The spindle of a swinging arm needs a housing that fits a 156 mm bore in an 18.5 mm aluminium carriage plate. Take the plate's front face as zero, positive to the front. The arm pulls sideways with 2.5 kN at +136 mm.

Two tapered roller bearings, 90 × 125 × 23 mm, and two seals, 100 × 125 × 12 mm, go inside. Rotating flanges limit the length to between -50.3 and +45.7 mm. From +29 to +41.7 mm the housing passes through a slot 156 mm wide, along which it moves. A thin guard shell, in halves, must attach round its rear end. Grease lubrication, indoor use, two a year.

Everything depends on two bearing seats in line, so I turn the housing from hollow C45 bar and grind both seats, 124.96 mm, for a press fit. A 116 mm shoulder, 19 mm long, separates the cups and takes their thrust. Each seal sits outside its bearing in the same bore.

The body runs from -48.3 to +43.7 mm, 2 mm short of the flange at each end. The rear part, 155.94 mm in diameter, centres in the plate. A flange of 192 × 14 mm rests on the plate's front, and eight M8 screws on an 87 mm radius hold it. The pull's moment there is 2.5 kN × 0.136 m = 340 N m, at most about 1 kN on a screw.

The nose is 148 mm, which leaves 4 mm on each side in the slot and 11.5 mm of wall. Four M4 threads at the rear take the guard.

The part in CadQuery (millimetres):

```python
"""Spindle housing. Z runs along its axis to the front; the carriage plate's front face lies at z = 184.3."""

import cadquery as cq

T13 = 12.7
PITCH = {3: 0.5, 4: 0.7, 5: 0.8, 6: 1, 8: 1.25, 10: 1.5, 12: 1.75, 16: 2}
CLEARANCE = {3: 3.4, 4: 4.5, 5: 5.5, 6: 6.6, 8: 9, 10: 11, 12: 13.5}
DRILL_POINT = 0.3  # height of a 118 degree point, in diameters


def blind_tapped(spot, m, depth):
    """The cutter of a tapped hole that enters at the spot and runs along -X."""
    d = round(m - PITCH[m] + 0.01, 1)
    drilled = depth + 3 * PITCH[m]
    return (
        cq.Workplane("XZ", origin=spot)
        .polyline([(0, 0), (0, m / 2), (-depth, m / 2), (-depth, d / 2), (-drilled, d / 2), (-drilled - DRILL_POINT * d, 0)])
        .close()
        .revolve(360, (0, 0), (1, 0))
    )


FACE_T = T13
FACE_Z = 226
FACE_BACK = FACE_Z - FACE_T
RAIL_SEAT = 1
GUIDE_RAIL_Z = FACE_BACK + RAIL_SEAT
RUNNER_H = 30
SLED_TOP = GUIDE_RAIL_Z - RUNNER_H
BEARING_D = 125
BEARING_W = 23
BEARING_ZS = (150, 192)
HOUSING_D, HOUSING_NOSE_D, HOUSING_Z, HOUSING_SHOULDER = 156, 148, (136, 228), 116
HOUSING_FLANGE_D, HOUSING_FLANGE_T = 192, 14
HOUSING_SCREWS = (87, 22.5, 360, 8)  # radius, first angle, span, count
SHROUD_R = HOUSING_D / 2 - 0.03
SHROUD_SCREWS = (143, 158)
CUP_SEATS, CUP_SEAT_D = (BEARING_ZS[0] + BEARING_W, BEARING_ZS[1]), BEARING_D - 0.04  # N7
HOUSING = [
    (CUP_SEAT_D / 2, HOUSING_Z[0]),
    (SHROUD_R, HOUSING_Z[0]),
    (SHROUD_R, SLED_TOP),
    (HOUSING_FLANGE_D / 2, SLED_TOP),
    (HOUSING_FLANGE_D / 2, SLED_TOP + HOUSING_FLANGE_T),
    (HOUSING_NOSE_D / 2, SLED_TOP + HOUSING_FLANGE_T),
    (HOUSING_NOSE_D / 2, HOUSING_Z[1]),
    (CUP_SEAT_D / 2, HOUSING_Z[1]),
    (CUP_SEAT_D / 2, CUP_SEATS[1]),
    (HOUSING_SHOULDER / 2, CUP_SEATS[1]),
    (HOUSING_SHOULDER / 2, CUP_SEATS[0]),
    (CUP_SEAT_D / 2, CUP_SEATS[0]),
]

part = (
    cq.Workplane("XZ")
    .polyline(HOUSING)
    .close()
    .revolve(360, (0, 0), (0, 1))
    .faces("<Z or >Z")
    .edges()
    .chamfer(1)
    .edges(cq.selectors.RadiusNthSelector(-1))  # rim of the flange
    .chamfer(0.5)
)

# flange screws
part = part.cut(
    cq.Workplane("XY", origin=(0, 0, SLED_TOP))
    .polarArray(*HOUSING_SCREWS)
    .circle(CLEARANCE[8] / 2)
    .extrude(HOUSING_FLANGE_T)
)

# shroud screws, on both sides
for z in SHROUD_SCREWS:
    screw = blind_tapped((SHROUD_R, 0, z), 4, 8)
    part = part.cut(screw).cut(screw.mirror("YZ"))

result = part
```
